The sleeve is the middle piece of a cable gland: turned by a 24 mm spanner at 15 N m, it pushes a ring onto the cable's armour with 4.5 kN.

Datum: the box wall, plus toward the cable.
- Entry body: hexagon up to +4, M22 x 1 outside thread from +12.9 to +22. An O-ring of 1 mm cord, its crown at +11.5, sits in a 20.7 mm groove that ends at +12.2. It must seal against the sleeve at every setting.
- Clamping ring: collar 20.6 mm across, 0.8 mm thick. Its back face is pushed to +25.9 on the thickest wire and +23.3 on tape.
- Outer seal: rests on the sleeve's far end with a tip sloping 30° from the face, 18.8 to 15.6 mm across.
- Nut: M21 x 1 inside thread, 5.5 mm long. Its mouth reaches 5 mm past the sleeve's far end when loose, 8 mm when tight.
- Cable: up to 14.8 mm.

Nothing may exceed 30 mm across. Outdoors; 20,000 a year.

I start from the ledge that pushes the ring, 16 mm behind the mouth. On the thickest wire the mouth then stands at +9.9. After a 0.9 mm lead-in, the smooth 22.2 mm bore covers the O-ring's crown by 0.7 mm. On tape the mouth moves to +7.3; the smooth part is 6.2 mm long, lead-in included, so the thread still stays behind the O-ring.

The 22.2 mm bore leaves 0.75 mm for the 1 mm cord. The wall around it is only 0.7 mm, which keeps the barrel to 23.6 mm.

The inside thread overlaps the body's by 5.9 mm at worst, chamfer included. The outside thread is 8 mm long to fill the nut's at the end of its travel, with a 19.2 mm neck behind it. The far end has a 30° seat that wedges the seal inward, and the bore is 15 mm.

It is brass, turned from both ends, flats milled, then nickel-plated. Corners turned to 26.4 mm save bar.

The part in CadQuery (millimetres):

```python
"""Sleeve; z = 0 is its mouth, not the box wall, and z points toward the cable."""

from math import cos, radians, tan
import cadquery as cq

FLATS = 24  # spanner size, ISO 272
SEAT_SLOPE = tan(radians(30))  # the seat wedges the outer seal inward
EDGE = 0.3
ROOT_R = 0.5
LEAD_IN = 0.7
CABLE_BORE = 15  # clamping ring, sleeve, outer seal and nut slide over the outer sheath
BODY_THREAD_D = 22
SLEEVE_D, SLEEVE_BARREL_L = 23.6, 12.5
SLEEVE_L = 31  # so that it fills the nut's thread
BEVEL_D, BEVEL_L = 23.3, 0.5
SLEEVE_CORNERS_D, SLEEVE_CORNERS_START, SLEEVE_CORNERS_END = 26.4, 13, 16
NECK_D, NECK_START, NECK_END = 19.2, 17.5, 22
NUT_THREAD_D, NUT_THREAD_START = 21, 23  # M21 x 1
MOUTH_D, MOUTH_L = 22.2, 6.2  # smooth; it covers the O-ring on every armour from 1.25 down
MOUTH_LEAD_IN_D, MOUTH_LEAD_IN_L = 22.9, 0.9
SLEEVE_BORE, SLEEVE_THREAD_END = 21, 15.1
LEDGE_Z = 16  # the ledge pushes the clamping ring
OUTER_SEAT_D = 18.8


def rise(wide, narrow, slope):
    """The length of a slope between two diameters."""
    return (wide - narrow) / 2 * slope


def turned(*points):
    """A solid turned from a half section through (diameter, z) points, closed along the axis."""
    half = [(0, points[0][1]), *[(d / 2, z) for d, z in points], (0, points[-1][1])]
    return cq.Workplane("XZ").polyline(half).close().revolve(360, (0, 0, 0), (0, 1, 0))


seat_start = SLEEVE_L - rise(OUTER_SEAT_D, CABLE_BORE, SEAT_SLOPE)

# Hexagon with turned corners, sloping down to the neck
sleeve = (
    cq.Workplane("XY")
    .workplane(offset=SLEEVE_BARREL_L)
    .polygon(6, FLATS / cos(radians(30)))
    .extrude(NECK_START - SLEEVE_BARREL_L)
    .intersect(turned((SLEEVE_D, SLEEVE_BARREL_L), (SLEEVE_CORNERS_D, SLEEVE_CORNERS_START),
                      (SLEEVE_CORNERS_D, SLEEVE_CORNERS_END), (NECK_D, NECK_START)))
)
# Barrel
sleeve = sleeve.union(turned((BEVEL_D, 0), (SLEEVE_D, BEVEL_L), (SLEEVE_D, SLEEVE_BARREL_L)))
# Neck and thread for the nut
sleeve = sleeve.union(turned((NECK_D, NECK_START), (NECK_D, NECK_END),
                             (NUT_THREAD_D, NUT_THREAD_START), (NUT_THREAD_D, SLEEVE_L - LEAD_IN),
                             (NUT_THREAD_D - 2 * LEAD_IN, SLEEVE_L)))
sleeve = sleeve.edges(cq.selectors.NearestToPointSelector((0, 0, NECK_START))).fillet(ROOT_R)
# Smooth mouth with its lead-in
sleeve = sleeve.cut(turned((MOUTH_LEAD_IN_D, 0), (MOUTH_D, MOUTH_LEAD_IN_L), (MOUTH_D, MOUTH_L)))
# Inside thread and the collar's room
for d, depth in (BODY_THREAD_D, SLEEVE_THREAD_END), (SLEEVE_BORE, LEDGE_Z):
    sleeve = sleeve.cut(cq.Workplane("XY").circle(d / 2).extrude(depth))
# Cable bore and seat for the outer seal
sleeve = sleeve.cut(turned((CABLE_BORE + 2 * EDGE, LEDGE_Z), (CABLE_BORE, LEDGE_Z + EDGE),
                           (CABLE_BORE, seat_start), (OUTER_SEAT_D, SLEEVE_L)))

result = sleeve
```
